We need an end piece that joins a glass syringe barrel to standard Luer hubs. Put z = 0 at the shoulder where a separate thread collar sits, with the hub on the plus side.

- **Glass stub:** 8 mm diameter, 2 mm passage, end face at z = -1, a 7.4 mm waist at z = -3.5. The barrel's front wall is at z = -9, with a 2 mm root radius.
- **Gasket:** silicone, 6 mm outside, 3 mm hole, 1.5 mm thick, to be squeezed to 1.2 mm by the stub's end.
- **Collar:** brass, 10.5 mm outside, 8 mm long, with a seat 8.9 mm in diameter and 2.7 mm deep.
- **Hub:** finished cone 3.925 to 3.990 mm at its tip, 6% taper, 7.5 mm long or more, 2.1 mm or more past the collar.

It carries 0.12 N m and 35 N pull into the barrel. The collar pulls on it with up to 110 N, the rest of which the hub's thrust on the cone balances. It carries water and ethanol at up to 1.4 bar. It goes through 134 °C steam. Quantity: 6,000 a year.

Everything here is round, so it is turned from free-cutting brass C360. Cone, spigot and outside are cut in one chucking, the socket and gasket recess in a second. Nickel 0.02 mm thick covers the wetted brass. The cone is cut to 3.93 mm at its tip so that it measures 3.97 mm plated. It is 7.8 mm long and ends 2.3 mm past the collar.

The 8.8 mm spigot leaves 0.05 mm a side for solder. It is 2.5 mm long, so the collar lands on the shoulder before its seat bottoms.

The 8.3 mm socket leaves 0.15 mm a side for cement. That thickness lets brass and glass expand differently in steam. A groove 0.3 mm deep faces the stub's waist, so the cement keys both. The sleeve stops at z = -7, clear of the glass root.

The stub lands on the socket's floor, and the recess beyond it is 1.2 mm deep, which fixes the squeeze. At 6.8 mm across, it gives the gasket room to bulge.

The model, in OpenSCAD:

```openscad
// Luer tip.

$fn = 96;

STUB_D = 8;
STUB_END = 180;
WAIST_AT = 177.5;  // a round waist in the stub, which the cement fills
PASSAGE_D = 2;
FITTING_D = 10.5;
FITTING_BEVEL = 0.5;
EDGE = 0.2;
SLEEVE_L = 7;
CEMENT = 0.15;  // bond line round the stub, behind the gasket
SOCKET_D = STUB_D + 2 * CEMENT;
KEY_W = 1.5;  // a groove in the socket, facing the stub's waist
KEY_DEPTH = 0.3;
SPIGOT_D = 8.8;
SPIGOT_L = 2.5;
CONE_TIP_D = 3.93;  // male Luer cone, ISO 80369-7; 3.97 over the plating
CONE_TAPER = 0.06;
CONE_L = 7.8;
CONE_ROOT_D = CONE_TIP_D + CONE_TAPER * CONE_L;
CONE_END = SPIGOT_L + CONE_L;
GASKET_D = 6;
GASKET_T = 1.5;
SQUEEZE = 0.3;  // reached when the stub's end lands on the socket's floor
RECESS_D = GASKET_D + 0.8;  // room for the gasket to bulge
SEAM = 181;  // between tip and collar, from the barrel's flange
SOCKET_FLOOR = STUB_END - SEAM;
RECESS_FLOOR = SOCKET_FLOOR + GASKET_T - SQUEEZE;
KEY_AT = WAIST_AT - SEAM;
ARC_STEPS = 12;

function point(row) = [row[0], row[1]];
function unit(v) = v / norm(v);

// The arc of radius r that rounds corner p between its neighbours a and b.
function rounded(a, p, b, r) =
    let (
        u = unit(a - p),
        v = unit(b - p),
        half = acos(u * v) / 2,
        centre = p + unit(u + v) * r / sin(half),
        from = p + u * r / tan(half) - centre,
        to = p + v * r / tan(half) - centre,
        start = atan2(from[1], from[0]),
        sweep = (atan2(to[1], to[0]) - start + 540) % 360 - 180
    )
    [for (i = [0:ARC_STEPS])
        let (angle = start + sweep * i / ARC_STEPS)
        centre + r * [cos(angle), sin(angle)]];

// A closed outline about Z through rows [r, z], or [r, z, radius] at a rounded corner.
module half_section(rows) {
    n = len(rows);
    polygon([for (i = [0:n - 1])
        each len(rows[i]) == 3
            ? rounded(point(rows[(i + n - 1) % n]), point(rows[i]), point(rows[(i + 1) % n]), rows[i][2])
            : [rows[i]]]);
}

outer = FITTING_D / 2;
spigot = SPIGOT_D / 2;
socket = SOCKET_D / 2;
passage = PASSAGE_D / 2;
cone = [[passage, CONE_END], [CONE_TIP_D / 2, CONE_END, EDGE], [CONE_ROOT_D / 2, SPIGOT_L, EDGE]];
seat = [[spigot - EDGE / 2, SPIGOT_L], [spigot, SPIGOT_L - EDGE], [spigot, 0]];
sleeve = [[outer - FITTING_BEVEL, 0], [outer, -FITTING_BEVEL], [outer, EDGE - SLEEVE_L], [outer - EDGE, -SLEEVE_L]];
bore = [[socket + EDGE, -SLEEVE_L], [socket, EDGE - SLEEVE_L], [socket, SOCKET_FLOOR]];
recess = [[RECESS_D / 2, SOCKET_FLOOR], [RECESS_D / 2, RECESS_FLOOR], [passage, RECESS_FLOOR]];

module tip() {
    difference() {
        rotate_extrude() half_section(concat(cone, seat, sleeve, bore, recess));
        translate([0, 0, KEY_AT]) cylinder(r = socket + KEY_DEPTH, h = KEY_W, center = true);
    }
}

tip();
```
